Under a wafer's tape stands a small vacuum cap through which a needle lifts one die. We need the hollow stem that carries the cap and moves it 10 mm up and down. Heights are from the lower face of its guide, with the stem raised.

Two bushes of 16 mm bore guide it, at 0 to 16 and 56 to 72. A yoke drives it from below: its top is at -35.5, with three M3 screws on a 34 mm circle. The needle's rod, 5.96 mm thick, runs up the middle in a pressed bush 6 x 10 x 8 and an O-ring 6 x 1.5. The cap has an M12 x 0.75 thread, stands on a shoulder at 148, and seals with a 12.6 mm bore over an O-ring 11 x 1. An M5 hose elbow must reach the inside below the guide. Vacuum is -0.8 bar, in a clean room. 300 a year.

Everything lies on one axis, so the stem is turned, in 303 stainless: it cuts well and does not rust in moist air drawn past it. The outside is 15.96 mm, 0.04 mm under the bushes.

Vacuum travels round the needle rod. A bore of 7 mm leaves π/4 x (7² - 5.96²) = 10.6 mm² for it. At the foot, a 9.97 mm seat takes the pressed bush, and behind it a groove of 8.6 mm squeezes the rod's O-ring by (1.5 - 1.32) / 1.5 = 12%, light enough for a sliding seal. The M5 port sits above that seal, at -17.5, on a small flat for the elbow. The flat lies 6.8 mm from the axis, where it is 8.4 mm wide and takes the elbow's 8 mm face. A shallower one, 7.5 mm from the axis, would be only 5.45 mm wide and leave 0.2 mm on each side of the 5 mm hole, so the face could not seal and the vacuum would leak. At 6.8 mm there is still 3.3 mm of wall for the elbow's 3 mm stud.

At the top, the cap's O-ring lies in a groove 11 mm across. In the 12.6 mm bore it is squeezed by a fifth, which suits a joint that stands still. The thread follows above it. A flange of 42 x 5 mm at the foot takes the yoke's screws.

CAD program (CadQuery, mm):

```python
"""Ejector stem. Below, a bush and an O-ring for the needle rod; above, the cap's thread and its O-ring."""

import cadquery as cq

CYLINDER_L = 32
CYLINDER_NOSE = 3.5
FITTING_D = 8
ROD_PLAY = 0.04
BUSH_GRIP = 0.03
DECK_Z = 778
WAFER_Z = 958
TAPE_Z = WAFER_Z - DECK_Z
EJECTOR_CAP_L = 24
EJECTOR_STEM_D = 16
YOKE_Z = (-CYLINDER_L - CYLINDER_NOSE - 8, -CYLINDER_L - CYLINDER_NOSE)
YOKE_SCREWS = (34, 3.4)  # pitch circle, clearance hole for M3
STEM_BORE, STEM_TOP, CAP_THREAD = 7, TAPE_Z - EJECTOR_CAP_L, (12, 8, 0.75)  # diameter, length from the shoulder to the top (the upper 5.5 is threaded), pitch
STEM_PORT = cq.Plane(origin=(1.2 - EJECTOR_STEM_D / 2, 0, YOKE_Z[1] + 18), xDir=(0, -1, 0), normal=(-1, 0, 0))  # so deep that the flat takes the elbow's 8 mm face
ROD_SEAL, CAP_SEAL = (6, 1.5), (11, 1)  # O-rings: the sliding one is squeezed by an eighth, the cap's by a fifth
CAP_LEAD_IN, CAP_GROOVE = (1, 20), 1.5  # length and angle of the cone in the cap's mouth, which slips over the O-ring (ISO 3601-2); the width of the O-ring's groove in the stem
CAP_GLAND = (CAP_SEAL[0] + 1.6 * CAP_SEAL[1], CAP_LEAD_IN[0] + CAP_GROOVE)  # bore and depth
ROD_BUSH = (6, 10, 8)


def turned(points):
    """A profile of (diameter, z), revolved about the z axis."""
    return cq.Workplane("XZ").polyline([(d / 2, z) for d, z in points]).close().revolve(360, (0, 0), (0, 1))


foot, shoulder, d, seat, gland = YOKE_Z[1], STEM_TOP - CAP_THREAD[1], EJECTOR_STEM_D - ROD_PLAY, ROD_BUSH[1] - BUSH_GRIP, ROD_SEAL[0] + 2 * ROD_SEAL[1] - 0.4
land, low, high = CAP_GLAND[0] - 0.1, shoulder + CAP_LEAD_IN[0], shoulder + CAP_GLAND[1]

stem = turned([
    (seat, foot), (42, foot), (42, foot + 5), (d, foot + 5), (d, shoulder), (land, shoulder), (land, low), (CAP_SEAL[0], low), (CAP_SEAL[0], high), (CAP_THREAD[0], high),
    (CAP_THREAD[0], STEM_TOP), (STEM_BORE, STEM_TOP), (STEM_BORE, foot + 10), (gland, foot + 10), (gland, foot + 8), (seat, foot + 8),
])
stem = stem.cut(cq.Workplane(STEM_PORT).rect(d, FITTING_D + 2).extrude(2))
stem = stem.cut(cq.Workplane(STEM_PORT).circle(5 / 2).extrude(-5))  # M5
stem = stem.cut(
    cq.Workplane("XY", origin=(0, 0, foot + 5))
    .polarArray(YOKE_SCREWS[0] / 2, 60, 360, 3)
    .circle(YOKE_SCREWS[1] / 2)
    .extrude(-13)
)

result = stem
```
